Two propellers of opposite hand drive an underwater vehicle, and each sits on a taper. This nut holds the propeller on and forms the tail of its hub.

- Datum: rear face of the propeller's hub, 68 mm diameter, painted cast aluminium.
- Shaft, stainless 316: right-hand M16 x 2 thread from 2 to 25 mm aft, then a plain 12 mm end to 36.
- Both shafts have the same thread and run both ways, so the nut must be locked.
- Pull astern: 800 N.
- On deck a guard disc stands 55 to 60 aft, with a 56 mm hole for the nut's tail.
- The duct round the propeller ends 55 aft; at 50 aft it is 286 mm across inside.
- It must be tightened and undone at sea with simple tools, and leave a smooth flow behind the hub.
- Always in sea water.

Volume: 12 a year.

A hexagon would stir the wake and catch lines, so the nut is a smooth body: 66 mm across at the hub, curving down over 70 mm to a blunt tip. It passes through the guard's hole with room to spare. Turned from stainless 316, it stands being always wet. But the shaft is 316 too, and such threads gall and can seize when they are often undone; the aluminium hub also corrodes against stainless wherever its paint is worn. So the M16 thread and the hub's face must get a copper-free marine anti-seize paste at every fitting.

The M16 thread takes all 23 mm of the shaft's thread, far more than 800 N asks. Since each shaft at times turns the way that loosens a right-hand nut, friction isn't trusted. An M6 set screw, 30 mm aft of the hub, bears on the shaft's plain end, where it can't hurt the thread.

For tightening, a 6 mm hole runs right across, 50 mm aft, for a tommy bar. It starts on a milled 10 mm spot face, because a drill would wander on the curved flank. The hole lies just inside the duct, with 124 mm from spot face to duct wall, so the bar may be 120 mm long at most. Pulled with 150 N at 85 mm from the middle, it gives 13 N m. Two thirds of that go into friction on the nut's broad face, which rubs on the hub at some 23 mm from the middle. With a friction of 0.12 in the paste, some 3 kN are left on the thread, nearly four times the pull astern.

The model, in CadQuery:

```python
"""Spinner nut. z runs aft from the rear face of the propeller's hub; UP, AFT and PORT only name the ways +z, +x and -y.
SET_SCREW_Z and PROP_Z count aft from a point 395 ahead of that face."""

import math
import cadquery as cq

UP = (0, 0, 1)
AFT = (1, 0, 0)
PORT = (0, -1, 0)
COARSE = {3: 0.5, 4: 0.7, 5: 0.8, 6: 1, 8: 1.25, 10: 1.5, 12: 1.75, 14: 2, 16: 2, 20: 2.5}  # ISO 261


def tan(angle):
    return math.tan(math.radians(angle))


SET_SCREW_Z = 425
PROP_Z = (319, 395)
SPINNER_R = 33
TOMMY_D, TOMMY_Z, TOMMY_SPOT_D, TOMMY_SPOT_R = 6, 50, 10, 19.5  # the hole for a tommy bar starts on a spot face

spinner = (
    cq.Workplane("XZ")
    .lineTo(SPINNER_R - 1, 0)
    .lineTo(SPINNER_R, 1)
    .lineTo(SPINNER_R, 14)
    .radiusArc((18, 58), -90)
    .radiusArc((3, 70), -24)
    .lineTo(0, 70)
    .close()
    .revolve(360, (0, 0, 0), (0, 1, 0))
)

# Tapped bore for the shaft, with the drill's point at its end
r, core = 16 / 2, (16 - COARSE[16]) / 2
bore = (
    cq.Workplane("XZ")
    .polyline([(0, 0), (r, 0), (r, 29), (core, 29), (core, 38), (0, 38 + core * tan(31))])
    .close()
    .revolve(360, (0, 0, 0), (0, 1, 0))
)

# Set screw, from the side into the bore
set_screw = (
    cq.Workplane(cq.Plane((0, SPINNER_R, SET_SCREW_Z - PROP_Z[1]), UP, PORT))
    .circle(6 / 2)
    .extrude(SPINNER_R)
)

# Tommy bar, right through
tommy_plane = cq.Plane((-SPINNER_R, 0, TOMMY_Z), UP, AFT)
tommy = cq.Workplane(tommy_plane).circle(TOMMY_D / 2).extrude(2 * SPINNER_R)
tommy_spot = cq.Workplane(tommy_plane).circle(TOMMY_SPOT_D / 2).extrude(SPINNER_R - TOMMY_SPOT_R)

result = spinner.cut(bore).cut(set_screw).cut(tommy).cut(tommy_spot)
```
